A worm turns this gear, and the gear turns a valve stem through 90 degrees; 4,000 a year. Heights are from the worm's axis. The single-start left-hand worm, module 2.5 and 40 mm pitch diameter, lies 75 mm away; the ratio is 44:1. The stem's 13.85 mm square spans −22 to 0 mm. Bearings are a 30 mm bore below a face at −10 mm and a 20 mm bore from 17.3 to 34 mm, to be sealed; a flag's socket sits above, up to 46 mm, and must fit one way only. Opposite the worm, stop screws end 12 mm from the stem axis, 36 mm to either side. Two 4.8 mm switch rollers there, centred 20.9 mm out at −1.4 and 9 mm, are pressed 2.5 mm at full open and free 16 degrees later. Torque is 70 N·m, 230 at worst. The hobber feeds only across the face.

Hobbed straight across, the teeth cannot wrap round the worm and touch it at a point. That rules out soft metal: the gear is cast in 42CrMo4 and its teeth are induction hardened.

Ninety degrees uses 11 tooth pitches, so a segment with 14 teeth is enough. It is 18 mm wide, and its flanks run 12 mm beyond a quarter circle, where they meet the stop screws squarely but for 2 degrees of draft. The helix is 3.6 degrees, to match the worm's lead.

The cam is cast on the hub, 7 mm wide and reaching 21 mm from the axis. That presses the rollers 2.5 mm; the 34 mm hub beside it clears them.

The lower journal is 29.94 mm and the upper spindle 19.94 mm, with an O-ring groove. A 14 mm square is broached 21 mm deep from below, with 4 mm of chip room. A flat on the spindle, 8.5 mm from the axis, lets the flag on one way only.

CAD program (FreeCAD, mm):

```python
"""Gear segment."""

import FreeCAD as App
import Part
from FreeCAD import Vector
from math import acos, atan, cos, degrees, pi, radians, sin, tan

TRAVEL = 90
DRAFT = 2
PLAY = 0.06
SQUARE = 14
CHIP_ROOM = 4
RING_GROOVE_W = 2.8
MODULE, TEETH, WORM_D, PRESSURE, BACKLASH, GEAR_W = 2.5, 44, 40, 20, 0.25, 18
LEAD, LEAD_ANGLE = pi * MODULE, degrees(atan(MODULE / WORM_D))
GEAR_R = MODULE * TEETH / 2
FLANK, HALF_OPEN = 12, TRAVEL / 2  # the segment reaches so far past a quarter circle
GEAR_HUB_D, JOURNAL_D, SPINDLE_D = 34, 30, 20
GEAR_FOOT, GEAR_SEAT, GEAR_SHOULDER, SPINDLE_RING, SPINDLE_TOP = -20, -10, 17, 30.5, 46  # from the worm's level
SPINDLE_GROOVE_D = 16.8  # for an O-ring 16.5 x 2
GEAR_SOCKET, SPINDLE_FLAT, FLAT_L = 21, 8.5, 11.5
CAM_R, CAM_W, CAM_TOP = 21, 7, 14

ORIGIN, Z = Vector(0, 0, 0), Vector(0, 0, 1)


def profile(points):
    """A face in the xz plane from (x, z) corners."""
    corners = [Vector(x, 0, z) for x, z in points]
    return Part.Face(Part.makePolygon(corners + corners[:1]))


def turned(points, angle=360):
    """A solid of revolution about z from (radius, z) corners."""
    return profile(points).revolve(ORIGIN, Z, angle)


def drilled(d, depth, point=140):
    """A blind hole from z = 0 upward, with the drill's point."""
    return turned([(0, 0), (d / 2, 0), (d / 2, depth), (0, depth + d / 2 / tan(radians(point / 2)))])


def ring_groove(r, z, d, w=RING_GROOVE_W):
    return [(r, z - w / 2), (d / 2, z - w / 2), (d / 2, z + w / 2), (r, z + w / 2)]


def drafted(x, bottom, top):
    """The (x, z) corners of a side that leans inward both ways from z = 0."""
    lean = tan(radians(DRAFT))
    return [(x + bottom * lean, bottom), (x, 0), (x - top * lean, top)]


def gear_casting():
    """Built as it stands with the valve half open: the teeth lie about +y."""
    r = GEAR_R + MODULE + 0.4
    # each flank bounds a slab; the hub swallows the corner where the two meet
    side = [(-x, z) for x, z in drafted(FLANK, -GEAR_W / 2, GEAR_W / 2)]
    slab = profile(side + [(r, GEAR_W / 2), (r, -GEAR_W / 2)]).extrude(Vector(0, 2 * r, 0))
    slab = slab.translated(Vector(0, -r, 0))
    sector = slab.rotated(ORIGIN, Z, HALF_OPEN).common(slab.rotated(ORIGIN, Z, HALF_OPEN + 90))

    side = drafted(CAM_W / 2, -GEAR_W / 2, CAM_TOP)
    length = Vector(0, CAM_R - CAM_W / 2, 0)
    cam = profile(side + [(-x, z) for x, z in reversed(side)]).extrude(length)
    cam_end = turned([(0, -GEAR_W / 2), *side, (0, CAM_TOP)], 180).translated(length)
    cam = cam.fuse(cam_end).removeSplitter().rotated(ORIGIN, Z, HALF_OPEN + 90)

    hub, foot, top = GEAR_HUB_D / 2, JOURNAL_D / 2, SPINDLE_D / 2
    body = turned([
        (0, GEAR_FOOT), (foot, GEAR_FOOT), (foot, GEAR_SEAT), (hub, GEAR_SEAT), (hub + 0.6, 0),
        (hub, GEAR_SHOULDER), (top, GEAR_SHOULDER), (top, SPINDLE_TOP), (0, SPINDLE_TOP),
    ])
    casting = body.multiFuse([sector, cam]).removeSplitter()
    # the arc where the hub rises from the sector's upper face
    near = Part.Vertex(0, hub, GEAR_W / 2)
    arc = min(casting.Edges, key=lambda edge: edge.distToShape(near)[0])
    return casting.makeFillet(2, [arc])


def tooth_gap():
    # The hob cuts only across the face, so the teeth are helical and not throated; both they and the worm are hardened for that point contact
    base, root, tip = GEAR_R * cos(radians(PRESSURE)), GEAR_R - 1.25 * MODULE, GEAR_R + MODULE + 0.5
    involute = lambda r: tan(acos(base / r)) - acos(base / r)
    half = lambda r: (LEAD / 2 + BACKLASH) / 2 / GEAR_R + involute(r) - involute(GEAR_R)
    flank = [Vector(r * sin(half(r)), r * cos(half(r)), 0) for r in (root + (tip - root) * k / 5 for k in range(6))]
    other = [Vector(-p.x, p.y, 0) for p in reversed(flank)]
    right, left = Part.BSplineCurve(), Part.BSplineCurve()
    right.interpolate(flank)
    left.interpolate(other)
    gap = Part.Wire([
        right.toShape(),
        Part.LineSegment(flank[-1], other[0]).toShape(),
        left.toShape(),
        Part.LineSegment(other[-1], flank[0]).toShape(),
    ])
    reach = GEAR_W / 2 + 1
    twist = degrees(reach * tan(radians(LEAD_ANGLE)) / GEAR_R)
    ends = [gap.rotated(ORIGIN, Z, -side * twist).translated(Vector(0, 0, side * reach)) for side in (-1, 1)]
    return Part.makeLoft(ends, True)


top = (SPINDLE_D - PLAY) / 2
gear = gear_casting().common(turned([
    (0, GEAR_FOOT), (JOURNAL_D / 2 - 0.8, GEAR_FOOT), ((JOURNAL_D - PLAY) / 2, GEAR_FOOT + 0.8),
    ((JOURNAL_D - PLAY) / 2, GEAR_SEAT), (GEAR_R + MODULE, GEAR_SEAT),
    (GEAR_R + MODULE, GEAR_SHOULDER), (top, GEAR_SHOULDER),
    *ring_groove(top, SPINDLE_RING, SPINDLE_GROOVE_D),
    (top, SPINDLE_TOP - 1), (top - 1, SPINDLE_TOP), (0, SPINDLE_TOP),
]))

gap = tooth_gap()
for k in range(-7, 8):
    gear = gear.cut(gap.rotated(ORIGIN, Z, k * 360 / TEETH))

gear = gear.cut(drilled(SQUARE + 0.5, GEAR_SOCKET + CHIP_ROOM).translated(Vector(0, 0, GEAR_FOOT)))
socket = Part.makeBox(SQUARE, SQUARE, GEAR_SOCKET, Vector(-SQUARE / 2, -SQUARE / 2, GEAR_FOOT))
gear = gear.cut(socket.rotated(ORIGIN, Z, HALF_OPEN))
flat = Part.makeBox(SPINDLE_D, 5, FLAT_L, Vector(-SPINDLE_D / 2, SPINDLE_FLAT, SPINDLE_TOP - FLAT_L))
gear = gear.cut(flat.rotated(ORIGIN, Z, HALF_OPEN))

result = gear.removeSplitter()
Part.show(result)
```
